Our control transformer takes 230 V on its main primary. For 400 V supplies, a further winding in series must add 170 V, wound on in the same sense. The core gives 0.49 V a turn. This winding carries at most 0.92 A, continuously.

It lies on the main primary, which is made of 0.75 mm wire, 0.805 mm over the enamel. Measured sideways from the coil's middle, that primary ends at 28.3 mm and a fixed insulating wall stands at 39.0 mm. Barrier, output winding and wrap go over yours and take 6.7 mm of this; leave something for bulging too. Along the coil you have 51.2 mm between the margin bands. The main primary ends 28.7 mm behind the coil's middle and 29.7 mm in front of it, where its two tap loops lift it by 1 mm; its corners have a radius of 7.7 mm.

Both ends must come out at the top, where the terminals are. The cabinet is at 40 °C, and the winding may average 120 °C. One per transformer, 10,000 transformers a year.

170 V at 0.49 V a turn asks for 347 turns, and the neighbours leave 39.0 - 28.3 - 6.7 = 4.0 mm for them, bulge included.

Carrying on with the main primary's 0.75 mm wire would not fit: 63 turns a layer make six layers, or 6 x 0.805 = 4.8 mm. This winding carries less current, so it gets 0.53 mm enamelled copper, 0.576 mm over the enamel. Its load is 0.92 / 0.22 = 4.2 A/mm²; whether the copper stays below 120 °C is to be tested.

With 87 turns a layer, four layers hold all 347. They take 4 x 0.576 = 2.3 mm, and a turn of film brings the build to 2.4 mm. That leaves 1.6 mm for bulging. An even number of layers brings the finish back to the top, where the start is.

The coil is machine wound straight onto the main primary, so it follows that winding's rounded rectangle over the full 51.2 mm.

The model, in FreeCAD:

```python
"""Primary extension winding."""

import FreeCAD as App
import Part
from FreeCAD import Vector

BOBBIN_H = 57.8
FLANGE_T = 1.8
TUBE_X = 21.8
TUBE_Y = 22.2
TUBE_R = 1.2
CHAMBER = BOBBIN_H - 2 * FLANGE_T
PRIMARY = 6.5  # 8 layers of 63 turns, 0.805 over the enamel
EXTENSION = 2.4  # 4 layers of 87 turns, 0.576 over the enamel
INNER_MARGIN = 1.5
PRIMARY_H = CHAMBER - 2 * INNER_MARGIN
TAP_ROOM = 1  # at the front, the main primary's two tap loops run up its first layer, flat between strips of aramid paper


def rounded_block(out):
    """The tube's outline grown by out, with the tap room at the front."""
    x, y = TUBE_X + out, TUBE_Y + out
    block = Part.makeBox(2 * x, 2 * y + TAP_ROOM, high, Vector(-x, -y - TAP_ROOM, -high / 2))
    corners = [e for e in block.Edges if e.BoundBox.ZLength > high / 2]
    return block.makeFillet(TUBE_R + out, corners)


start = PRIMARY
build = EXTENSION
high = PRIMARY_H

layer = rounded_block(start + build).cut(rounded_block(start))

result = layer
Part.show(result)
```
